A dispensing lance has to stand at 30° to the axis of a robot's tool face. This post makes that angle.

Its foot stands on a flat adapter face, 100 mm across, through which two M8 screws come up, 26 mm apart along x. On its top lies an arm 50 mm wide, tilted 30° about x, which rises toward +y. The middle of the sloping joint is 56 mm above the adapter, on the axis. Two M8 screws come down square to the slope, 15 mm below and 5 mm above its middle.

Arm, lance and valve weigh about 3 kg, centred some 90 mm out, and swing with the robot. Sealant will drip on it. Quantity 1,500 a year, and it should cost next to nothing.

The load is slight: 3 kg at 90 mm is 2.6 N m at rest. Cost decides, so the post is a piece of 50 mm square aluminium bar, cut square at the foot and mitred at 30° on the saw. The two cuts give the whole form and the angle.

The bar is as wide as the arm on it, so the sides run on flush. It stands 56 mm high on its centre line, from about 42 mm on the low side to 70 mm on the high side. The sloping face is 50 / cos 30° = 58 mm long, which gives the arm a broad seat.

Each end has two M8 threads, 18 mm deep, more than twice the screw's diameter, as aluminium wants. The pair in the foot lies across the slope and the pair on top along it. Bare aluminium does not rust under the drips.

The part in OpenSCAD (millimetres):

```openscad
// Tool post.

$fn = 96;
eps = 0.01;

flange_distance = 215;  // wrist centre to the tool face
m8_pitch = 1.25;  // ISO 261, coarse

adapter_height = 34;
post_side = 50;
tool_knee = 305;
lance_angle = 30;
post_screws = [[-13, 0], [13, 0]];
post_length = tool_knee - flange_distance - adapter_height;
knee_screws = [[0, -15], [0, 5]];

// Tapped holes, down from the XY plane.
module tapped(spots, size, depth, pitch) {
    r = size / 2;
    drill = (size - pitch) / 2;
    drill_depth = depth + 3 * pitch;
    tip = drill * tan(20);
    for (spot = spots)
        translate(spot)
            rotate_extrude()
                polygon([
                    [0, -drill_depth - tip],
                    [drill, -drill_depth],
                    [drill, -depth],
                    [r, -depth],
                    [r, eps],
                    [0, eps]
                ]);
}

// Square bar, its top sloping up towards +y.
module bar() {
    half = post_side / 2;
    slope = half * tan(lance_angle);
    rotate([90, 0, 90])
        linear_extrude(height = post_side, center = true)
            polygon([
                [-half, 0],
                [half, 0],
                [half, post_length + slope],
                [-half, post_length - slope]
            ]);
}

difference() {
    bar();
    rotate([180, 0, 0])
        tapped(post_screws, 8, 18, m8_pitch);
    translate([0, 0, post_length])
        rotate([lance_angle, 0, 0])
            tapped(knee_screws, 8, 18, m8_pitch);
}
```
